Fingers turn a small folding crank by this grip, usually with less than 50 N and at worst 100 N. It spins on a 4 mm steel pin that runs 13.3 mm from a shoulder to its end, where a screw with a head 5 mm across and 2.1 mm high keeps the grip on. From the shoulder side, a coil spring 9.5 mm across presses the grip against that head with 24 N, rising to about 30 N midway through folding. Folded, the grip lies in a slot 17 mm wide whose floor is 6.3 mm from the pin's axis and whose end is 27.8 mm beyond the shoulder. It is used outdoors, wet or frosty, and 5,000 are needed a year.

PA6 runs on steel without grease and takes knocks, and injection moulding gives the shape in one shot.

The slot's floor limits the radius. The grip widens from 9.4 mm at the spring to 12.2 mm at its free end, so fingers don't slip off, and it clears the floor by a nominal 0.2 mm when folded. Since it widens steadily, it draws cleanly, with the parting line just below the rounded free end. It is 19 mm long.

The bore tapers from 4.5 to 4.2 mm over 13 mm, which is draft for the core and running play on the pin. At 100 N the bearing pressure is only about 2 MPa. Beyond those 13 mm the bore opens into a pocket about 6 mm wide, which sinks the screw's head 4 mm below the end, away from the fingers. The step between them takes the spring's 30 N.

Walls lie between about 2.5 and 4 mm. The free end's rim is rounded to 0.8 mm for the hand.

The model, in build123d:

```python
"""Grip. z runs from its spring end, 0.3 mm beyond the pin's shoulder, to its free end."""

from build123d import *

GRIP_L = 19
GRIP_SEAT = 13


def turned(points):
    """A solid of revolution about z from its (r, z) outline."""
    return Solid.revolve(Face(Wire.make_polygon([(r, 0, z) for r, z in points])), 360, Axis.Z)


with BuildPart() as p:
    add(turned([(2.25, 0), (4.7, 0), (5.6, 4.5), (6.1, GRIP_L), (3, GRIP_L), (2.9, GRIP_SEAT), (2.1, GRIP_SEAT)]))
    fillet(p.edges().filter_by(GeomType.CIRCLE).sort_by(SortBy.RADIUS)[-1], 0.8)

result = p.part
```
